A quadcopter lands on feet under its motors. This one serves two diagonally opposite corners. Datum: motor axis, x outward along the arm, ground at z 0, mm.

- The arm is 5 thick, underside at z 6.
- Its long prong lies on +y, with corners (21.4, 1.7), (16.8, 5.9), (9.7, 6.6), (7.8, 10.3) and (3.8, 10.3). A slit 3.4 wide, centred on y 0, runs outward from x 5.
- On −y a lobe has corners (−13.8, −6.6), (−9.4, −10.3), (−5.4, −10.3) and (−3, −8).
- It must stay on the arm with no motor fitted.
- Four M3 motor screws, heads 5.7 wide, come from below on a 16 circle at 45° and must enter the motor by 3.
- The motor's shaft end hangs below the arm.
- Hard landings on concrete.
- 600 a year.

Holding on without screws calls for stretch, so the skid is TPU. At 600 a year it earns a mould, with 1.5° of draft both ways from the arm's underside on the outside, the shaft pocket and the recesses for the screw heads. The arm's pocket and the spacer bores have no draft: they are only 3.3 and 2 mm deep, and the soft TPU gives enough to be pushed off their cores.

A 6 mm floor keeps the arm off the ground. Walls 3.3 mm high wrap the long prong and the opposite lobe, and a rib stands in the slit. The pocket is 0.2 mm a side smaller than the arm, so it grips.

Two motor screws pass beside the skid, whose edge is notched for their heads, and seat on the bare arm: M3 × 8, less 5 mm of arm, enters by 3. The other two hold the skid on. They seat on 2 mm brass spacers pressed into 3.6 mm bores, and M3 × 10 again enters by 3. The spacers keep the screws from squeezing the soft floor.

A pocket 7.4 mm wide and 3 mm deep clears the shaft end.

The part in CadQuery (millimetres):

```python
"""Mirrored skid."""

import cadquery as cq

SKID_FLOOR = 6
HEAD_CLEAR = 6.4
SPACER_D = 4
SPACER_L = 2
THICK_R, TIP_R = 1.1, 0.6  # corners of 5 mm pieces, and of points
STRETCH = 0.2  # a side, by which TPU pieces are smaller than what they grip
DRAFT = 1.5  # of the moulded skids
MOTOR_CIRCLE = 16  # M3 motor mount of 22xx and 23xx motors
ARM_SHANK = [(-48.9, 2.4), (-13.8, 6.6, 8), (-9.4, 10.3), (-5.4, 10.3), (-3, 8), (1.6, 8)]
ARM_SHORT_PRONG = [(3.2, 10.3), (7.7, 10.3), (9.7, 6.2)]
ARM_LONG_PRONG = [(16.8, -5.9), (9.7, -6.6), (7.8, -10.3), (3.8, -10.3)]
SLIT, SLIT_FROM, SHORT_TIP, LONG_TIP = 3.4, 5, 15.3, 21.4
ARM_EYE = [(2, 4), (-2.7, 4), (-6.6, 0, 2)]  # clears the motor's shaft clip
SKID_OUTLINE = [(5.6, SLIT / 2), (2.2, 5.3), (-0.9, 7.6), (-1.2, 9.8, 1.5), (-5, 13, 4), (-10.4, 13, 4), (-14.3, 9.5, 1.5), (-13.2, 6.2), (-2.2, -5.3), (0.7, -7.6),
                (0.4, -10), (3, -12.7, 2.5), (9, -12.7), (11.3, -8.8), (18, -8), (24.9, -1.9, 1.5), (23.8, SLIT / 2, 1.5)]
SKID_WALL, RIB_FROM, SOFT_EDGE = 3.3, 5.6, 0.7
SHAFT_POCKET, SHAFT_POCKET_DEPTH, SHAFT_POCKET_R = 7.4, 3, 2  # clears the motor's shaft screw


def flipped(corners):
    return [(x, -y, *r) for x, y, *r in corners]


def rounded(corners):
    """A wire through the corners, each rounded by its own radius or by the common one."""
    points = [cq.Vector(c[0], c[1], 0) for c in corners]
    face = cq.Face.makeFromWires(cq.Wire.makePolygon(points, close=True))
    for point, corner in zip(points, corners):
        r = corner[2] if len(corner) > 2 else THICK_R
        vertex = min(face.Vertices(), key=lambda v: (v.Center() - point).Length)
        face = face.fillet2D(r, [vertex])
    return face.outerWire()


def arm_outline():
    """The motor end of the arm, with its shank."""
    fork = [(SHORT_TIP, SLIT / 2, TIP_R), (SLIT_FROM, SLIT / 2), *ARM_EYE, *flipped(ARM_EYE[-2::-1]), (SLIT_FROM, -SLIT / 2), (LONG_TIP, -SLIT / 2, TIP_R)]
    corners = ARM_SHANK + ARM_SHORT_PRONG + fork + ARM_LONG_PRONG + flipped(ARM_SHANK[::-1])
    return rounded(corners[::-1])


def make_skid():
    """Is stretched over the long prong and the opposite lobe. A motor takes two M3x10 through the skid's spacers and two M3x8 on the bare arm: all four enter it by 3."""
    seat = cq.Workplane("XY", origin=(0, 0, SKID_FLOOR))
    outline = cq.Sketch().face(rounded(SKID_OUTLINE))
    skid = (
        seat.placeSketch(outline).extrude(-SKID_FLOOR, taper=DRAFT)
        .union(seat.placeSketch(outline).extrude(SKID_WALL, taper=DRAFT))
        .faces("<Z or >Z").edges().fillet(SOFT_EDGE)
    )

    grip = cq.Sketch().face(arm_outline().offset2D(-STRETCH)[0])
    arm = seat.placeSketch(grip).extrude(SKID_WALL)
    middle = seat.moveTo(RIB_FROM - MOTOR_CIRCLE / 2, 0).rect(MOTOR_CIRCLE, MOTOR_CIRCLE - 2).extrude(SKID_WALL)
    skid = skid.cut(arm.union(middle))

    pocket = (
        seat.circle(SHAFT_POCKET / 2).extrude(-SHAFT_POCKET_DEPTH, taper=DRAFT)
        .faces("<Z").edges().fillet(SHAFT_POCKET_R)
    )
    skid = skid.cut(pocket)

    for angle, depth in ((45, SKID_FLOOR), (-45, SKID_FLOOR - SPACER_L)):
        heads = (
            cq.Workplane("XY")
            .polarArray(MOTOR_CIRCLE / 2, angle, 360, 2)
            .circle(HEAD_CLEAR / 2)
            .extrude(depth, taper=DRAFT)
        )
        skid = skid.cut(heads)
    spacers = (
        cq.Workplane("XY")
        .polarArray(MOTOR_CIRCLE / 2, -45, 360, 2)
        .circle(SPACER_D / 2 - STRETCH)
        .extrude(SKID_FLOOR + SKID_WALL)
    )
    return skid.cut(spacers)


result = make_skid().mirror("XZ")
```
